Round the top of a robot's base runs a translucent light ring, and I want the part that carries it and its two half-ring circuit boards. Heights are from the base's machined deck, on the arm's axis.

The deck is 191 mm across, with four M4 threads on a 166 mm circle at 0, 90, 180 and 270°. The light ring has a 230 mm bore and is 238 mm outside; its lower edge stands at +7 mm. The boards lie at +7 too, with holes on a 208 mm circle at 45° to the threads. Through these holes 3.9 mm tapping screws with 7.4 mm heads come up from below and hold the upper cover. Leave a circle of 155 mm free in the middle for moving parts, and don't stand out past the light ring.

Air inside reaches about 60 °C. Splashes run down the outside. It is seen and touched, and 200 are needed a year.

This is a visible ring with posts, lips and wells that all point up or down, so a plain two-part mould makes it. PC-ABS stands 60 °C and takes paint.

A 3 mm flange lies on the deck and is held by the four M4 screws; its opening is 158 mm. Outside the deck the ring dips 4 mm below the deck's level. Water that runs down the light ring therefore drips off outside the joint.

The outer edge forms a shoulder at +7 mm for the light ring, and a lip 2 mm higher, 229.4 mm across, centres it with 0.6 mm of play. Four posts bring the boards to the same height. Each is hollow from below, so that the tapping screw's head is sunk and 3 mm of plastic is left under it. The holes there are 4.3 mm.

The model, in build123d:

```python
"""Lower collar. z = 0 is the underside of the base, so the deck, from which the brief's heights count, lies at z = 143."""

import math
from collections import namedtuple
from build123d import *
from build123d.topology import SkipClean

SHELL = 3
DRAFT = 1.5
LEAD = 0.5
PITCHES = {2.5: 0.45, 3: 0.5, 4: 0.7, 5: 0.8, 6: 1, 8: 1.25, 10: 1.5}
CLEAR = {2.5: 2.9, 3: 3.4, 4: 4.5, 5: 5.5, 6: 6.6, 8: 9, 10: 11}
CORE = {2.5: 2.05, 3: 2.5, 4: 3.3, 5: 4.2, 6: 5, 8: 6.8, 10: 8.5}
DRILL_POINT = 140
BASE_R = 98
DECK = 143
RING_R = 119
RING_LOW = 150
RING_WALL = 4
COLLAR_LOW = 139
COLLAR_HOLE = 158
RING_POSTS = 208
RING_SCREWS = 166
POST_HOLE = 4.3
LED_Z = 150
DOWN = Rot(180, 0, 0)
Taps = namedtuple("Taps", "places d depth fine", defaults=(0,))  # fine: the pitch, if it isn't the coarse one
Drills = namedtuple("Drills", "places d depth")
Reams = namedtuple("Reams", "places d depth")
Spots = namedtuple("Spots", "places d depth over")  # flat-bottomed, from over above the place
Seat = namedtuple("Seat", "place d depth over fit", defaults=(0, False))  # a round recess or bore; one that fits has a lead-in
BackFace = namedtuple("BackFace", "place d depth high bore")  # a screw seat on the far side of a floor, reached through its bore


def circle(place, d, count, z=0.0, start=None):
    """Places on a bolt circle, half a step off the x axis unless start is given."""
    return [place * Pos(0, 0, z) * spot for spot in PolarLocations(d / 2, count, 180 / count if start is None else start, rotate=False).local_locations]


def flipped(places, z=0.0):
    return [place * Pos(0, 0, z) * DOWN for place in places]


def turned(profile):
    """A solid of revolution about z from (radius, z) corners."""
    return Solid.revolve(Face(Wire.make_polygon([(r, 0, z) for r, z in profile])), 360, Axis.Z)


def rod(place, d, z0, z1):
    return place * turned([(0, z0), (d / 2, z0), (d / 2, z1), (0, z1)])


def tapered(place, d, z0, z1):
    """A round boss or print of diameter d at z0, drafted towards z1."""
    return place * turned([(0, z0), (d / 2, z0), (d / 2 - abs(z1 - z0) * math.tan(math.radians(DRAFT)), z1), (0, z1)])


def rounded(place, wide, high, corner, z0, z1, taper=0):
    with BuildPart() as part:
        with BuildSketch(Plane.XY.offset(z0)):
            RectangleRounded(wide, high, corner)
        extrude(amount=z1 - z0, taper=taper)
    return place * part.part.solid()


def drill_depth(taps):
    return taps.depth + 3 * (taps.fine or PITCHES[taps.d])


def first_drill(f):
    """The drill that goes before a tap or a reamer."""
    if isinstance(f, Taps):
        return f.d - f.fine if f.fine else CORE[f.d]
    return round(f.d - (0.2 if f.d < 13 else 0.5), 1)


def point(d):
    return d / 2 / math.tan(math.radians(DRILL_POINT / 2))


def cutters(features):
    """The room that the features take out of a piece."""
    tools = []
    for f in features:
        if isinstance(f, Taps):
            core, deep = first_drill(f), drill_depth(f)
            tool = turned([(0, 0.5), (f.d / 2, 0.5), (f.d / 2, -f.depth), (core / 2, -f.depth), (core / 2, -deep), (0, -deep - point(core))])
            tools += [place * tool for place in f.places]
        elif isinstance(f, Drills):
            tools += [place * turned([(0, 0.5), (f.d / 2, 0.5), (f.d / 2, -f.depth), (0, -f.depth - point(f.d))]) for place in f.places]
        elif isinstance(f, Reams):
            core, deep = first_drill(f), f.depth + 1
            tools += [place * turned([(0, 0.5), (f.d / 2, 0.5), (f.d / 2, -f.depth), (core / 2, -f.depth), (core / 2, -deep), (0, -deep - point(core))]) for place in f.places]
        elif isinstance(f, Spots):
            tools += [rod(place, f.d, -f.depth, f.over) for place in f.places]
        elif isinstance(f, Seat) and f.fit:
            tools.append(f.place * turned([(0, -f.depth), (f.d / 2, -f.depth), (f.d / 2, -LEAD), (f.d / 2 + LEAD, 0), (f.d / 2 + LEAD, 0.5), (0, 0.5)]))
        elif isinstance(f, Seat):
            tools.append(rod(f.place, f.d, -f.depth, f.over or 0.5))
        elif isinstance(f, BackFace):
            tools.append(rod(f.place, f.d, -f.depth - f.high, -f.depth))
        else:
            tools += [rounded(f.place, *size, f.corner, 0, f.over) for size in f.sizes]
    return tools


def one(shape):
    """The main solid of a boolean's result."""
    solids = [solid for item in (shape if isinstance(shape, list) else [shape]) for solid in item.solids()]
    return solids[0] if len(solids) == 1 else max(solids, key=lambda solid: len(solid.faces()))


def less(shape, *tools):
    with SkipClean():
        return one(shape.cut(*tools))


def moulding(outside, room, pins):
    with BuildPart() as part:
        add(outside, clean=False)
        add(room, mode=Mode.SUBTRACT, clean=False)
        add(pins, mode=Mode.SUBTRACT, clean=False)
    return part.part


def ring_posts(z):
    return circle(Pos(0, 0), RING_POSTS, 4, z)


LIP = RING_R - RING_WALL - 0.3  # the collars' lips centre the light ring


def lower_collar():
    top, floor = DECK + SHELL, COLLAR_LOW + SHELL
    outside = turned([(COLLAR_HOLE / 2, DECK), (BASE_R - 1.7, DECK), (BASE_R - 1.5, COLLAR_LOW), (RING_R - 8, COLLAR_LOW), (RING_R - 2.5, DECK), (RING_R - 1, RING_LOW - 2), (RING_R - 1, RING_LOW), (LIP, RING_LOW), (LIP, RING_LOW + 2), (COLLAR_HOLE / 2, RING_LOW + 2)])
    room = turned([(70, top), (BASE_R + 1.3, top), (BASE_R + 1.5, floor), (RING_R - 9, floor), (LIP - 1.5, DECK + 1.5), (LIP - 1.2, RING_LOW + 3), (70, RING_LOW + 3)])
    heads = flipped(ring_posts(LED_Z - SHELL))
    pins = cutters([Drills(circle(Pos(0, 0), RING_SCREWS, 4, top, 0), CLEAR[4], SHELL + 1), Drills(heads, POST_HOLE, SHELL + 1)]) + [tapered(place, 8.6, 10, 0) for place in heads]
    return outside, less(room, *[tapered(place, 13, -10, 0) for place in ring_posts(LED_Z)]), pins


result = moulding(*lower_collar())
```
